One cover closes the top of a picking robot's torso from shoulder to shoulder, over the arm joints' electronics, and has to come off for service; 50 are needed a year, for indoor use, with no load but a leaning hand. About the body's axis, its lower edge meets a trim of 246 x 480 mm with R86 corners at z 1300, and at each end two screw pilots lie at x -17, z 1312 and 1362, in faces that lean inward by 6°. Inside, a bridge reaches z 1392 within y ±92 and a 16 mm lift screw z 1394 at x -71, y -44, while a turning neck of 54 mm passes up through the middle, with a cable entering its front up to z 1414 that should not show. The neck carries a head far wider than itself, which nods forward by up to 35° about an axis at z 1472 and so brings its chin down to z 1411, some 50 mm from the body's axis.

A shell nearly half a metre wide, smooth outside and open below, suits vacuum forming: one simple mould pays at 50 a year, where an injection mould would not. I take ABS, which forms and paints well.

Forming sets the shape. The walls lean 6°, like the faces they are screwed to, so the part leaves its mould. Corners of R86 and top edges of R24 keep the sheet from thinning too much. The wall is drawn at 2.6 mm.

The top is a shallow dome of R1300 that peaks at z 1409, which leaves about 9 mm over the lift screw. Round the neck it rises into a collar up to z 1421, which hides the cable's entry; its 58.6 mm bore clears the neck by 2.3 mm. The lower edge stops 0.4 mm above the trim as an even seam. Four 3.4 mm holes take the screws.

The head limits the cap from above. The collar is a closed ring, so the head has to come off before the cap. At the full 35° the chin passes about 3 mm over the dome, which stands at z 1408 there. That sets the dome's height (`CAP_CROWN`): with its peak 2 mm higher only about 1 mm would be left, and a formed and painted shell of this size can't be relied on to keep that gap.

The model, in build123d:

```python
"""Shoulder cap."""

import math
from functools import cache
from build123d import *

CLEAR = {2.5: 2.9, 3: 3.4, 4: 4.5, 5: 5.5, 6: 6.6, 8: 9, 12: 13}
CAP_Z, CAP_HALF_L, CAP_HALF_W, CAP_R, CAP_DRAFT, CAP_CROWN, CAP_CROWN_R, CAP_EDGE_R, CAP_T = 1300, 123, 240, 86, 6, 1409, 1300, 24, 2.6  # the nodding head's chin passes 3 over the crown
CAP_COLLAR_R, CAP_COLLAR_TOP, CAP_SCREW_X, CAP_SCREWS_Z = 32, 1424, -17, (1312, 1362)
HIGH = (Align.CENTER, Align.CENTER, Align.MAX)


def facing(origin, z, x=None):
    """A place whose z axis points along z."""
    return Plane(origin, x_dir=x, z_dir=z).location


def drill(places, d, depth, above=0.0):
    """Holes that go in against each place's z axis."""
    with Locations(*[at * Pos(0, 0, above) for at in places]):
        Cylinder(d / 2, depth + above, align=HIGH, mode=Mode.SUBTRACT)


def block(x, y, z, mode=Mode.ADD):
    """A box between two values on each axis."""
    with Locations((sum(x) / 2, sum(y) / 2, sum(z) / 2)):
        Box(abs(x[1] - x[0]), abs(y[1] - y[0]), abs(z[1] - z[0]), mode=mode)


def rounded_edges(corners, closed):
    """Lines and arcs through (x, y, radius) corners."""
    points, edges, stops = [Vector(c[0], c[1]) for c in corners], [], []
    for k, (b, corner) in enumerate(zip(points, corners)):
        r = corner[2] if len(corner) > 2 and (closed or 0 < k < len(points) - 1) else 0
        u, v = (points[k - 1] - b).normalized(), (points[(k + 1) % len(points)] - b).normalized()
        half = math.acos(max(-1, min(1, u.dot(v)))) / 2
        stops.append((b + u * (r / math.tan(half)), b + (u + v).normalized() * (r / math.sin(half) - r), b + v * (r / math.tan(half))) if r else (b, None, b))
    for k, (start, middle, end) in enumerate(stops):
        if middle is not None:
            edges.append(Edge.make_three_point_arc(start, middle, end))
        if closed or k < len(stops) - 1:
            edges.append(Edge.make_line(end, stops[(k + 1) % len(stops)][0]))
    return edges


def outline(*corners):
    """A flat face through (x, y) or (x, y, radius) corners, looking up."""
    area = sum(a[0] * b[1] - a[1] * b[0] for a, b in zip(corners, [*corners[1:], corners[0]]))
    return Face(Wire(rounded_edges(corners if area > 0 else corners[::-1], True)))


def rounded_box(length, width, r, x=0.0, y=0.0):
    return outline(*[(x + sx * length / 2, y + sy * width / 2, r) for sx, sy in ((1, 1), (-1, 1), (-1, -1), (1, -1))])


def on_level(z, face):
    return Pos(0, 0, z) * face


def cap_screws(hand, x=CAP_SCREW_X):
    lean = math.tan(math.radians(CAP_DRAFT))
    return [facing((x, hand * (CAP_HALF_W - (z - CAP_Z) * lean), z), (0, hand, lean)) for z in CAP_SCREWS_Z]


@cache
def cap_body(inset, below=0.0):
    """The shoulder cap as a solid: drafted walls, a crown, and a collar round the neck."""
    wall = inset / math.cos(math.radians(CAP_DRAFT)) - below * math.tan(math.radians(CAP_DRAFT))
    r, centre, collar, cove = CAP_CROWN_R - inset, CAP_CROWN - CAP_CROWN_R, CAP_COLLAR_R - inset, 12 + inset
    crown = lambda x: (x, centre + math.sqrt(r * r - x * x))
    reach = CAP_COLLAR_R + 12
    rise = math.sqrt((CAP_CROWN_R + 12) ** 2 - reach ** 2)
    foot = (reach * r / (CAP_CROWN_R + 12), centre + rise * r / (CAP_CROWN_R + 12))
    top = (reach - cove * math.cos(0.1), centre + rise - cove * math.sin(0.1))
    with BuildPart() as cap:
        extrude(on_level(CAP_Z - below, rounded_box(2 * (CAP_HALF_L - wall), 2 * (CAP_HALF_W - wall), CAP_R - wall)), 150 + below, taper=CAP_DRAFT)
        with BuildSketch(Plane.XZ):
            with BuildLine():
                Polyline(crown(300), (300, CAP_Z - 50), (0, CAP_Z - 50), (0, CAP_COLLAR_TOP + 3), (collar - 0.5, CAP_COLLAR_TOP + 3), top)
                RadiusArc(top, foot, -cove)
                ThreePointArc(foot, crown(170), crown(300))
            make_face()
        revolve(axis=Axis.Z, mode=Mode.INTERSECT)
        fillet([e for e in cap.edges() if e.bounding_box().min.Z > CAP_Z + 50 and math.hypot(e.center().X, e.center().Y) > 90], CAP_EDGE_R - inset)
    return cap.part


@cache
def make_shoulder_cap():
    with BuildPart() as cap:
        add(cap_body(0))
        add(cap_body(CAP_T, 5), mode=Mode.SUBTRACT)
        block((-300, 300), (-300, 300), (CAP_Z + 0.4, CAP_COLLAR_TOP - 3), Mode.INTERSECT)
        drill(cap_screws(1) + cap_screws(-1), CLEAR[3], 4, 1)
    return cap.part


result = make_shoulder_cap()
```
